The battery of a small camera drone slides in from the front and needs a guide that also carries its socket and the flight controller. Measured from the floor plate's top and the craft's centre, x aft and y right, the 0.5 kg battery is 77.4 mm wide and 29.9 high, runs with its underside at z = 1.6, is lifted to that height by ramps that end at x = -58, and must stop at x = 50.7; a 16 x 8 mm socket faces it at y = -22, z = 15.5. M2.5 screws come up through the plate at (±44, ±45), the flight controller's four M2 screws stand above on a 30.5 mm square about the centre, and motor controllers limit the half width to 42 mm between x = -14 and 22. A landing presses the battery down with 54 N; 100 trays are made a year.

This is a thin box with rails, ears, posts and a socket collar, which powder printing in PA12 makes in one piece without a mould.

The walls are 1.3 mm. Inside, the box is 78 mm wide, which leaves 0.3 mm on each side of the battery, and 0.4 mm above it. Outside it measures 80.6 mm, within the room beside the controllers. Two rails, 3 mm wide and 1.6 high, reach down to the plate's top, which takes the landing load from them directly. They begin at x = -58, because the battery is still rising before that. The rear wall's inner face is the stop at 50.7.

A collar 6 mm deep behind that wall holds the socket, with 0.1 mm for glue. Ears 7 mm high take melted-in inserts for the screws from below, and four 3.5 mm posts on the roof take the flight controller's. Rounded windows in sides, roof and rear save weight and let air reach the battery.

CAD program (build123d, mm):

```python
"""Battery tray. The floor plate's top lies at z = 99.5 here (FRAME_TOP); x and y are measured from the craft's centre."""

import math
from build123d import *

WALL = 1.3
BOND = 0.1  # glue line
BELLY_SCREWS = [(x, y) for x in (-44, 44) for y in (-45, 45)]
FRAME_Z = 98.5
FRAME_T = 1
FRAME_TOP = FRAME_Z + FRAME_T
TRAY_X, TRAY_W, TRAY_TOP, RAIL_X, RAIL_H, EAR_H = (-66, 52), 80.6, 132.7, -58, 1.6, 7
FLIGHT_X = 0
FLIGHT_PITCH = 30.5
FLIGHT_POST = 3.5
PLUG_Y, PLUG_Z, PLUG = -22, 115, (16, 8)


def block(x, y, z):
    """A box between two values of x, of y and of z."""
    return Solid.make_box(x[1] - x[0], y[1] - y[0], z[1] - z[0], Plane((x[0], y[0], z[0])))


def across(width):
    return -width / 2, width / 2


def rod(at, way, d, length):
    return Solid.make_cylinder(d / 2, length, Plane(at, z_dir=way))


def flight_holes():
    return [(FLIGHT_X + x, y) for x in across(FLIGHT_PITCH) for y in across(FLIGHT_PITCH)]


def plug_room(x, grow=0):
    return block(x, (PLUG_Y - PLUG[0] / 2 - grow, PLUG_Y + PLUG[0] / 2 + grow), (PLUG_Z - PLUG[1] / 2 - grow, PLUG_Z + PLUG[1] / 2 + grow))


inner = TRAY_W - 2 * WALL
with BuildPart() as tray:
    add(block(TRAY_X, across(TRAY_W), (FRAME_TOP, TRAY_TOP)))
    add(block((TRAY_X[0], TRAY_X[1] - WALL), across(inner), (FRAME_TOP + RAIL_H, TRAY_TOP - WALL)), mode=Mode.SUBTRACT)
    add(block((TRAY_X[0], TRAY_X[1] - WALL), across(inner - 6), (FRAME_TOP, FRAME_TOP + RAIL_H)), mode=Mode.SUBTRACT)
    add(block((TRAY_X[0], RAIL_X), across(inner), (FRAME_TOP, FRAME_TOP + RAIL_H)), mode=Mode.SUBTRACT)  # the rails begin behind the hull's ramps
    chamfer(tray.edges().filter_by(Axis.Z).group_by(Axis.X)[0].filter_by(lambda e: abs(abs(e.center().Y) - inner / 2) < 0.01), 0.5)
    with BuildSketch(Plane.XZ):
        with Locations((-7, 117.5)), GridLocations(28, 0, 4, 1):
            RectangleRounded(23, 20, 4)
    extrude(amount=TRAY_W, both=True, mode=Mode.SUBTRACT)
    with BuildSketch(Plane.XY.offset(TRAY_TOP)):
        with Locations((-7, 0)), GridLocations(28, 57, 4, 2):
            RectangleRounded(23, 17, 4)
        with Locations((FLIGHT_X, 0), (35, 0)):
            RectangleRounded(22, 32, 4)
    extrude(amount=-WALL, mode=Mode.SUBTRACT)
    with BuildSketch(Plane.YZ.offset(TRAY_X[1])):
        with Locations((13, 117)):
            RectangleRounded(40, 18, 4)
    extrude(amount=-WALL, mode=Mode.SUBTRACT)
    add(block((TRAY_X[1], TRAY_X[1] + 6), (PLUG_Y - PLUG[0] / 2 - 1.5, PLUG_Y + PLUG[0] / 2 + 1.5), (PLUG_Z - PLUG[1] / 2 - 1.5, PLUG_Z + PLUG[1] / 2 + 1.5)))
    add(plug_room((48, 60), BOND), mode=Mode.SUBTRACT)
    for x, y in BELLY_SCREWS:
        add(rod((x, y, FRAME_TOP), (0, 0, 1), 7.4, EAR_H))
        add(block((x - 3, x + 3), sorted((y, math.copysign(inner / 2 + 0.5, y))), (FRAME_TOP, FRAME_TOP + EAR_H)))
        add(rod((x, y, FRAME_TOP), (0, 0, 1), 3.5, EAR_H), mode=Mode.SUBTRACT)
    for x, y in flight_holes():
        add(rod((x, y, TRAY_TOP), (0, 0, 1), 6, FLIGHT_POST))
        add(rod((x, y, TRAY_TOP - WALL), (0, 0, 1), 3, FLIGHT_POST + WALL), mode=Mode.SUBTRACT)

result = tray.part
```
